This small wheel pans a camera. It must hold and drive 0.45 N m, and slip at about 0.6 N m so that a knock doesn't break teeth.

It sits loose on an 8 mm stud. On one side is the stud's fixed collar, 14 mm across. On the other is a washer, also 14 mm, keyed to the stud, with disc springs behind it that press with 405 N. Collar and washer are 4 mm apart.

The worm's axis crosses midway between them, 11.52 mm from the stud's axis. The worm is steel: module 0.5, pitch diameter 7 mm, one start, right-handed. Ratio 32, 32°/s. Its housing leaves a radius of 9.3 mm for the wheel.

The space is dry and greased. We build 150 heads a year, with one wheel each.

Slip torque is the hard part: 405 N on a wheel this small. Friction works at the mean radius of the touching faces, so I sink the collar's side by 0.3 mm inside 11 mm diameter. The wheel then meets the collar only between 11 and 14 mm, at 6.25 mm mean radius, where a plain face would give 5.5. With the washer's side at 5.6 mm and a friction of 0.125, that makes 405 x 0.125 x 11.9 = 600 N mm.

The wheel is a plain disc, 4 mm thick, with 32 hobbed teeth tilted by the worm's 4.1° lead. It is 17 mm across, which leaves 0.8 mm to the housing. At slip a tooth carries 0.6 / 0.008 = 75 N, or about 100 MPa at its root over the full width. That is high for such small teeth, and the reason for the clutch.

Phosphor bronze runs well on the steel worm and on the clutch faces. The 8.02 mm bore lets it turn on the stud.

The part in CadQuery (millimetres):

```python
"""Pan worm wheel. The plate of a slip clutch: disc springs clamp it between a keyed washer and the stud's collar, which it meets near its rim."""

from math import acos, atan, cos, degrees, pi, radians, sin, tan
import cadquery as cq

SLIP = 0.02
PAN_WORM = dict(module=0.5, d=7, teeth=32, half=4, face=4, bearing=(4, 10, 4), near=14, far=7.5, notch=9.3)  # MR104 bearings
PAN_NUT = dict(d=8, pitch=0.75, across=10, high=2)
PAN_WHEEL_RELIEF = (11, 0.3)


def polar(r, angle):
    return r * cos(radians(angle)), r * sin(radians(angle))


def flank(module, teeth, backlash):
    """Radius and half angle of an involute tooth at its root, foot, middle and tip; 20 degrees pressure angle."""
    pitch, involute = module * teeth / 2, lambda a: tan(a) - a
    base, root, tip = pitch * cos(radians(20)), pitch - 1.25 * module, pitch + module
    half = lambda r: degrees((pi * module / 2 - backlash) / (2 * pitch) + involute(radians(20)) - involute(acos(min(base / r, 1))))
    foot = max(base, root + 0.3 * module)
    return [(root, half(foot) + degrees(0.2 * module / root)), *[(r, half(r)) for r in (foot, (foot + tip) / 2, tip)]]


def gear_outline(plane, module, teeth, backlash):
    """A spur gear's outline with a tooth on +x."""
    root, foot, middle, tip = flank(module, teeth, backlash)
    on = lambda spot, hand, n: polar(spot[0], 360 * n / teeth + hand * spot[1])
    outline = plane.moveTo(*on(root, -1, 0))
    for k in range(teeth):
        if k:
            outline = outline.lineTo(*on(root, -1, k))
        outline = (
            outline.lineTo(*on(foot, -1, k))
            .threePointArc(on(middle, -1, k), on(tip, -1, k))
            .lineTo(*on(tip, 1, k))
            .threePointArc(on(middle, 1, k), on(foot, 1, k))
            .lineTo(*on(root, 1, k))
        )
    return outline.close()


def lead_angle(worm):
    return degrees(atan(worm["module"] / worm["d"]))


def cross_module(worm):
    """The module along the worm and round its wheel."""
    return worm["module"] / cos(radians(lead_angle(worm)))


def worm_teeth(size):
    """A worm's wheel: helical teeth about z = 0, one of them on +x."""
    m, half = cross_module(size), size["face"] / 2
    twist = degrees(size["face"] * tan(radians(lead_angle(size))) / (m * size["teeth"] / 2))
    return (
        gear_outline(cq.Workplane("XY", origin=(0, 0, -half)), m, size["teeth"], 0.08 * m)
        .twistExtrude(2 * half, twist)
        .rotate((0, 0, 0), (0, 0, 1), -twist / 2)
    )


def stepped_bore(top, relief, d, depth, lead):
    """A shallow relief at the top, then a plain hole with a lead-in chamfer at its mouth."""
    floor = top - relief[1]
    return (
        cq.Workplane("XZ")
        .polyline([
            (0, top),
            (relief[0] / 2, top),
            (relief[0] / 2, floor),
            (d / 2 + lead, floor),
            (d / 2, floor - lead),
            (d / 2, floor - depth),
            (0, floor - depth),
        ])
        .close()
        .revolve(360, (0, 0), (0, 1))
    )


wheel = worm_teeth(PAN_WORM).cut(
    stepped_bore(PAN_WORM["face"] / 2, PAN_WHEEL_RELIEF, PAN_NUT["d"] + SLIP, PAN_WORM["face"], 0.3)
)

result = wheel
```
